Radio noise leaks from a switch wherever a module's metal port passes the front panel. This part earths one wide edge of the port's mouth to the panel outside and to the module inside.

Requirements, in mm, measured back from the edge:
- The wall is stainless 304, 0.25 thick, and 18.65 wide inside the port.
- Outside, the panel's opening lies 0.425 off the wall, at about 4 back.
- Inside, the module lies up to 0.4 off the wall at the top edge, and is pressed flat against the wall at the bottom edge. The same part serves both.
- The wall has six openings, 1.4 long and 1.2 wide, centred 8.3 back at a pitch of 2.9.
- Modules go in and out by hand, so each contact should press with 1.5 N at most.
- Two per port: 400,000 a year.

The hard case is the bottom edge, where a module presses the inner contacts flat again and again. Foil of 0.05 mm bent to a 6 mm radius strains by t/2R, 0.42%, when flattened. That is about 800 MPa, so I use full-hard stainless 304 with a yield of 965 MPa. It also welds cleanly to the wall.

One strip folds over the edge, and its flat 1.2 mm bands take the laser spots. Slits divide it into six fingers on each side. The inner crests stand 0.49 mm off the wall and still touch a module 0.4 mm away; I estimate about 1 N each, to be tested. Their tips lie flat on the wall.

The outer crests stand 0.67 mm off, 4.1 mm back, so the panel presses them by 0.25 mm. Their ends narrow to 0.9 mm tongues that dip into the wall's openings and slide there. The tips turn up, to ride over the edge when the spring is pushed on. A die slits and forms the strip.

The model, in FreeCAD:

```python
"""Wide EMI spring."""

from math import copysign, cos, radians, sin, tan
import FreeCAD as App
import Part
from FreeCAD import Vector

T = 0.25
RELIEF = 0.15
CORNER = 0.15
PORT_H = 8.8
ROOF = PORT_H + 2 * T
FINGER_PITCH = 2.9
FINGER_GAP = 0.4
FINGER_L = 7.3
WIDE_FINGERS = 6
BAND, ROOT_R, CREST_R, OUTER_FLANK, OUTER_ANGLE = 1.2, 0.5, 4, 1.8, 15
FOIL, INNER_R, INNER_FLANK, INNER_ANGLE, INNER_TIP = 0.05, 6, 0.6, 13, 0.06  # the crests stand 0.5 off the wall
TONGUE_W, TONGUE_FLAT, TONGUE_DIP, TONGUE_TIP, TONGUE_ANGLE = 0.9, 0.65, 0.1, 0.55, 25
X = Vector(1, 0, 0)
Z = Vector(0, 0, 1)


def ahead(station, flat):
    """The station (x, y, direction) a straight run further on."""
    x, y, way = station
    return x + flat * cos(way), y + flat * sin(way), way


def turned(station, angle, radius):
    """The station at the end of an arc, to the left for a positive angle."""
    x, y, way = station
    r, new = copysign(radius, angle), way + radians(angle)
    return x + r * (sin(new) - sin(way)), y - r * (cos(new) - cos(way)), new


def beside(station, distance):
    """The point at a distance to the left of a station."""
    x, y, way = station
    return x - distance * sin(way), y + distance * cos(way)


def bent(start, heading, toward, width, folds, end=0, t=T):
    """A strip whose middle runs from start through folds of (flat before, angle, inside radius) to a last flat."""
    here = (0, 0, 0)
    runs = []  # (first station, middle station of an arc or None, last station)
    for flat, angle, radius in folds:
        if flat:
            there = ahead(here, flat)
            runs.append((here, None, there))
            here = there
        middle = turned(here, angle / 2, radius + t / 2)
        there = turned(here, angle, radius + t / 2)
        runs.append((here, middle, there))
        here = there
    if end:
        there = ahead(here, end)
        runs.append((here, None, there))
        here = there

    across = heading.cross(toward)
    origin = start - across * (width / 2)

    def point(station, distance):
        x, y = beside(station, distance)
        return origin + heading * x + toward * y

    # out along one skin, back along the other
    edges = []
    for first, middle, last in runs:
        a, b = point(first, t / 2), point(last, t / 2)
        if middle:
            edges.append(Part.Arc(a, point(middle, t / 2), b).toShape())
        else:
            edges.append(Part.LineSegment(a, b).toShape())
    edges.append(Part.LineSegment(point(here, t / 2), point(here, -t / 2)).toShape())
    for first, middle, last in reversed(runs):
        a, b = point(last, -t / 2), point(first, -t / 2)
        if middle:
            edges.append(Part.Arc(a, point(middle, -t / 2), b).toShape())
        else:
            edges.append(Part.LineSegment(a, b).toShape())
    edges.append(Part.LineSegment(point((0, 0, 0), -t / 2), point((0, 0, 0), t / 2)).toShape())
    return Part.Face(Part.Wire(edges)).extrude(across * width)


fingers = WIDE_FINGERS

width, skin = fingers * FINGER_PITCH - FINGER_GAP, (T + FOIL) / 2
outer_arch = [(BAND, OUTER_ANGLE, ROOT_R), (OUTER_FLANK, -2 * OUTER_ANGLE, CREST_R), (OUTER_FLANK, OUTER_ANGLE, ROOT_R)]
spoon = [(TONGUE_FLAT, -TONGUE_ANGLE, ROOT_R), (TONGUE_DIP, 2 * TONGUE_ANGLE, ROOT_R)]
descent = INNER_FLANK + (INNER_R - ROOT_R) * tan(radians(INNER_ANGLE / 2))
inner_arch = [(BAND, -INNER_ANGLE, INNER_R), (INNER_FLANK, 2 * INNER_ANGLE, INNER_R), (descent, -INNER_ANGLE, ROOT_R)]
outer = bent(Vector(0, 0, skin), -X, Z, width, outer_arch + spoon, TONGUE_TIP, FOIL)
inner = bent(Vector(0, 0, skin), X, -Z, width, [(0, 180, T / 2)] + inner_arch, INNER_TIP, FOIL)

# round at the band, open past the tips
r = FINGER_GAP / 2
root, far = RELIEF - BAND, RELIEF - BAND - 2 * FINGER_L
slot = Part.Wire([
    Part.LineSegment(Vector(far, -r, -ROOF), Vector(root, -r, -ROOF)).toShape(),
    Part.Arc(Vector(root, -r, -ROOF), Vector(root + r, 0, -ROOF), Vector(root, r, -ROOF)).toShape(),
    Part.LineSegment(Vector(root, r, -ROOF), Vector(far, r, -ROOF)).toShape(),
    Part.LineSegment(Vector(far, r, -ROOF), Vector(far, -r, -ROOF)).toShape(),
])
gap = Part.Face(slot).extrude(Z * (2 * ROOF))
gaps = [gap.translated(Vector(0, (i - (fingers - 2) / 2) * FINGER_PITCH, 0)) for i in range(fingers - 1)]

shoulder_w = FINGER_PITCH - TONGUE_W
shoulder = Part.makeBox(FINGER_L, shoulder_w, 2 * ROOF, Vector(-2 * FINGER_L, -shoulder_w / 2, -ROOF))
upright = [e for e in shoulder.Edges if abs(e.Vertexes[0].Z - e.Vertexes[1].Z) > ROOF]
shoulder = shoulder.makeFillet(CORNER, upright)
shoulders = [shoulder.translated(Vector(0, (i - fingers / 2) * FINGER_PITCH, 0)) for i in range(fingers + 1)]

spring = outer.fuse(inner).removeSplitter().cut(gaps).cut(shoulders).removeSplitter()

result = spring
Part.show(result)
```
